Each suction cup of our panel lifter hangs beside its support arm, and this part bridges the gap.

On one side is a 40 mm square steel sleeve, 45 mm long, that slides on the arm. On the other is a round steel guide, 20 mm in diameter, in which the cup's stem slides. The guide's axis is square to the panel and 52 mm from the sleeve's centre line. The panel's surface lies 49 mm from the middle of your part.

Assume two of the four cups carry a 100 kg panel, so 490 N each. That force pulls along the guide when the panel hangs flat, and acts sideways, along the arm, when it stands upright. Both neighbours are weldable. 120 a year.

The gap from sleeve to guide axis is 52 - 20 = 32 mm, short enough for a flat plate. It is cut by laser from 8 mm S235 and welded to both neighbours, with no bends.

With the panel flat, 490 N x 32 mm = 15.7 N m bends the plate at the sleeve. At 36 mm wide that is 41 MPa. With the panel upright, 490 N x 49 mm = 24 N m twists it, about 36 MPa. Both are low for S235.

The 36 mm width fits on the 45 mm sleeve with room for weld at each end. The free end is rounded about the guide and leaves nearly 8 mm of metal round its hole. The hole is 20.3 mm, so the guide drops in and can be squared up before welding.

CAD program (FreeCAD, mm):

```python
"""Cup bracket."""

import FreeCAD as App
import Part
from FreeCAD import Vector

ARM_SLEEVE_W = 40
CUP_OFFSET = 52
BRACKET_W = 36
BRACKET_T = 8
GUIDE_D = 20

r = BRACKET_W / 2
length = CUP_OFFSET - ARM_SLEEVE_W / 2

round_end = Part.Arc(Vector(0, r, 0), Vector(-r, 0, 0), Vector(0, -r, 0)).toShape()
sides = Part.makePolygon([
    Vector(0, -r, 0),
    Vector(length, -r, 0),
    Vector(length, r, 0),
    Vector(0, r, 0),
])
profile = Part.Face(Part.Wire([round_end] + sides.Edges))
bracket = profile.extrude(Vector(0, 0, BRACKET_T))

guide_hole = Part.makeCylinder(GUIDE_D / 2 + 0.15, BRACKET_T + 2, Vector(0, 0, -1))
bracket = bracket.cut(guide_hole)

result = bracket
Part.show(result)
```
